A bicycle kickstand's spring sits round its 10 mm steel leg and needs a seat and a shield from grit. Distances run down the leg from its pivot.

The spring is 15 mm outside and works between a sliding cup and this piece, which must seat it at 98 mm. A 3 mm pin, 16 mm long, crosses the leg with its near side at 101 mm and can take the thrust. The cup is open toward this piece. Its mouth is at 52 mm and moves to 57.6 mm as the stand swings; inside it is 20.4 mm across at the floor, at 33.5 mm, and 20.9 mm at the mouth. No gap may open between the two.

The spring pushes with up to 150 N. Mud and salt are normal. 20,000 a year.

The piece is a deep pot that swallows the spring, moulded in PA6-GF30 because it must not rust or seize in mud. Its 3 mm floor fills the space between spring and pin, so the pin carries the 150 N. The 9.92 mm bore presses on the leg and stops rattle.

The wall runs back over the spring to 48 mm, so it sits 4 mm inside the cup's mouth at rest and nearly 10 mm at full travel. The joint never opens. At 20 mm across, the rim slides inside the cup with at least 0.2 mm all round.

Inside, the pot widens from 15.2 mm at the floor to 17 mm at the rim. The outside tapers to match. That gives about 1° of draft on both faces and an even 1.5 mm wall, and the coil is centred where it seats.

The model, in OpenSCAD:

```openscad
// Stand sleeve: z runs down the leg, from 0 at the floor's face on the pin, 101 mm from the pivot.

$fn = 96;

CAM_R = 30;
LEG_D = 10;
CUP_LONG = 22;
SLEEVE_D = 20;
SLEEVE_END = 101;
SLEEVE_FLOOR = 3;
SLEEVE_LONG = SLEEVE_END - CAM_R - CUP_LONG + 4;

// A round piece about z from its half section: radius, z.
module turned(profile) {
    rotate_extrude()
        polygon(profile);
}

bore = LEG_D / 2 - 0.04;
long = SLEEVE_LONG;

turned([
    [bore, 0],
    [bore, -SLEEVE_FLOOR],
    [7.6, -SLEEVE_FLOOR],
    [8.5, -long],
    [SLEEVE_D / 2, -long],
    [SLEEVE_D / 2 - 0.95, -0.5],
    [SLEEVE_D / 2 - 1.4, 0],
]);
```
